All depths here are below a coupler's face. This part carries a valve in a cast block and brings its oil, at 250 bar with no burst at 1,000, to a 9/16-18 UNF port to ISO 11926-1 that must start within 85 mm. The block offers an M33 x 1.5 thread from 24.5 to 41 mm, ending at a 43 mm spot face, and the part is tightened there at 70 N m. From above it takes a body with an M27 x 1 thread from 28.5 to 35.5 mm, a guide with a 25.5 mm flange at 41 to 43 mm and a sealed 20.9 mm spigot down to 52 mm, and a 20.9 mm disc that must be stopped at 58.5 mm with its inner 17 mm open to flow. Water leaves the body at 38 mm and must escape below the block; 10,000 are needed yearly.

Everything lies on one axis and a spanner must turn it, so it is turned from 36 mm hexagon bar in C45 and zinc plated. The hexagon's corners fit the 43 mm spot face.

Inside, the M27 x 1 thread leads to a 21 mm bore for the spigot's seal, with a tapered lead-in. A shoulder at 58.5 mm stops the disc and leaves 17.2 mm open. The port begins straight below it and ends at 74 mm.

At 1,000 bar the hoop stress peaks at about 256 MPa, where a 26 mm boss begins round a 17.2 mm bore.

For the water, a 28 mm gallery runs round the body's lower end, and two 3 mm holes leave through the flats 3.3 mm below the spot face. The gallery leaves 129 mm2 beside the outer thread's relief. Tightening puts 70 / (0.2 x 0.033) = 10,600 N on it, the oil 8,700 N at 250 bar: together 150 MPa.

The part in OpenSCAD (millimetres):

```openscad
// Adapter.

$fn = 96;
eps = 0.01;

FACE = 18;
UNDERSIDE = -23.5;
SPOT_Z = UNDERSIDE + 0.5;
MOUNT_THREAD = 33;
BODY_D = 27;
BODY_THREAD_Z = [-28.5, -35.5];
JOINT_D = 21;
FUNNEL_D = 17.2;
SUPPORT_END = -58.5;
ADAPTER_TOP = -27;
ADAPTER_FLOOR = -45.5;
HEX_AF = 36;
HEX_Z = [SPOT_Z - FACE, SUPPORT_END];
DRAIN_D = 3;
GALLERY_D = 28;
OUTLET_Z = ADAPTER_FLOOR + 1.2;
PORT_BOSS_D = 26;
PORT_Z = SUPPORT_END - 15.5;
PORT_THREAD = 14.29;
// O-ring boss port to ISO 11926-1 (SAE J1926-1): seal face 25, depth 15.5, full thread 12.7 from the face or more
PORT_MOUTH = 15.7;
PORT_CONE = 2.5;
PORT_ANGLE = 12;

function reverse(points) = [for (i = [len(points) - 1 : -1 : 0]) points[i]];

// Two points of a turned outline, from an end face onto diameter d.
function chamfered(d, z, c, inward) = [[d - 2 * c, z], [d, z + inward * c]];

// The 30 degree chamfer on a hexagon's corners.
function hexagon_end(af, z, inward) =
    [[af - 0.5, z], [1.2 * af, z + inward * (0.1 * af + 0.25) * tan(30)]];

// A solid of revolution about Z, from [diameter, z] points that both run the same way.
module turned(outside, inside) {
    rotate_extrude()
        polygon([for (p = concat(outside, reverse(inside))) [p[0] / 2, p[1]]]);
}

module ring(outer, inner, z, length) {
    translate([0, 0, z])
        linear_extrude(length)
            difference() {
                circle(d = outer);
                circle(d = inner);
            }
}

ADAPTER_FRONT = concat(
    chamfered(MOUNT_THREAD, ADAPTER_TOP, 1, -1),
    [[MOUNT_THREAD, HEX_Z[0]]],
    chamfered(1.2 * HEX_AF, HEX_Z[0], 2, -1)
);
ADAPTER_BACK = concat(
    chamfered(PORT_BOSS_D, PORT_Z, 0.5, 1),
    [[PORT_BOSS_D, HEX_Z[1]]],
    hexagon_end(HEX_AF, HEX_Z[1], 1)
);
ADAPTER_RELIEF = [30.8, HEX_Z[0], 3];
GALLERY = [GALLERY_D, ADAPTER_FLOOR, BODY_THREAD_Z[1] - ADAPTER_FLOOR];
OUTLET_DEPTH = (HEX_AF - GALLERY_D) / 2 + 0.5;
PORT_THROAT = PORT_MOUTH - 2 * PORT_CONE * tan(PORT_ANGLE);

adapter_socket = [
    [BODY_D + 0.6, ADAPTER_TOP],
    [BODY_D, ADAPTER_TOP - 0.3],
    [BODY_D, ADAPTER_FLOOR],
    [JOINT_D + 1, ADAPTER_FLOOR],
    [JOINT_D, ADAPTER_FLOOR - 1.4],
    [JOINT_D, SUPPORT_END]
];
adapter_funnel = [
    [FUNNEL_D, SUPPORT_END],
    [PORT_THREAD, SUPPORT_END - (FUNNEL_D - PORT_THREAD) / 2]
];
adapter_port = [
    [PORT_MOUTH, PORT_Z],
    [PORT_THROAT, PORT_Z + PORT_CONE],
    [PORT_THREAD, PORT_Z + PORT_CONE + (PORT_THROAT - PORT_THREAD) / 2]
];

module hexagon() {
    cylinder(h = 200, d = HEX_AF / cos(30), center = true, $fn = 6);
}

module blank() {
    intersection() {
        turned(
            concat(ADAPTER_FRONT, reverse(ADAPTER_BACK)),
            concat(adapter_socket, adapter_funnel, reverse(adapter_port))
        );
        hexagon();
    }
}

// A blind hole in from the hexagon's flat, with the drill's point
outlet_end = HEX_AF / 2 - OUTLET_DEPTH;

module outlet() {
    translate([0, 0, OUTLET_Z])
        rotate([-90, 0, 0])
            rotate_extrude()
                polygon([
                    [0, HEX_AF / 2 + eps],
                    [DRAIN_D / 2, HEX_AF / 2 + eps],
                    [DRAIN_D / 2, outlet_end],
                    [0, outlet_end - DRAIN_D / 2 / tan(70)]
                ]);
}

module adapter() {
    difference() {
        blank();
        ring(MOUNT_THREAD + 1, ADAPTER_RELIEF[0], ADAPTER_RELIEF[1], ADAPTER_RELIEF[2]);
        ring(GALLERY[0], BODY_D - 1, GALLERY[1], GALLERY[2]);
        outlet();
        mirror([0, 1, 0]) outlet();
    }
}

adapter();
```
